This part holds the swinging arm of a bicycle rim brake off the plate that carries it, and locates the return spring. An M8 × 1 bolt comes through the arm and a 1.6 mm thrust washer (bore 8.4 mm, outside 16 mm), screws into this part, passes on through an 8.4 mm hole in the plate and takes a nut, tightened to 8 N m, that locks everything; the bolt's thread starts level with this part's front end. The spring stands on the plate, 10.05 mm high, and its inside diameter shrinks to 13.2 mm when wound. The arm's side load is up to 750 N, the place is wet and salty, and we use 400,000 a year.

The spring settles the outside. A diameter of 12.5 mm leaves 0.35 mm all round when the coil is wound up. A length of 10.5 mm keeps the thrust washer 0.45 mm above the coil, so the washer never rubs on it or pinches it.

Inside, 9 mm is tapped M8 × 1. The first 1.5 mm at the arm's end is opened to 8.4 mm, because a rolled thread isn't full where it starts and would jam there before the end play was set.

The nut clamps with 8 / (0.2 × 0.008) = 5,000 N. On the 56 mm² ring that meets the plate this is 90 MPa, which mild steel carries easily. So the post is C10C, cold formed like a nut, pierced, tapped and zinc plated. Both ends have a 0.3 mm chamfer. It needs no flats, since the bolt's head is held while the nut is tightened.

The model, in OpenSCAD:

```openscad
// Post.

$fn = 96;

eps = 0.01;

M8 = 8;
M8_HOLE = 8.4;

// tapped M8 x 1 under a recess for the thread's run-out
POST_D = 12.5;
POST_L = 10.5;
POST_RECESS = 1.5;
POST_CHAMFER = 0.3;

module post() {
    difference() {
        rotate_extrude()
            polygon([
                [0, 0],
                [POST_D / 2 - POST_CHAMFER, 0],
                [POST_D / 2, POST_CHAMFER],
                [POST_D / 2, POST_L - POST_CHAMFER],
                [POST_D / 2 - POST_CHAMFER, POST_L],
                [0, POST_L]
            ]);
        translate([0, 0, -eps])
            cylinder(d = M8, h = POST_L + 2 * eps);
        translate([0, 0, POST_L - POST_RECESS])
            cylinder(d = M8_HOLE, h = POST_RECESS + eps);
    }
}

post();
```
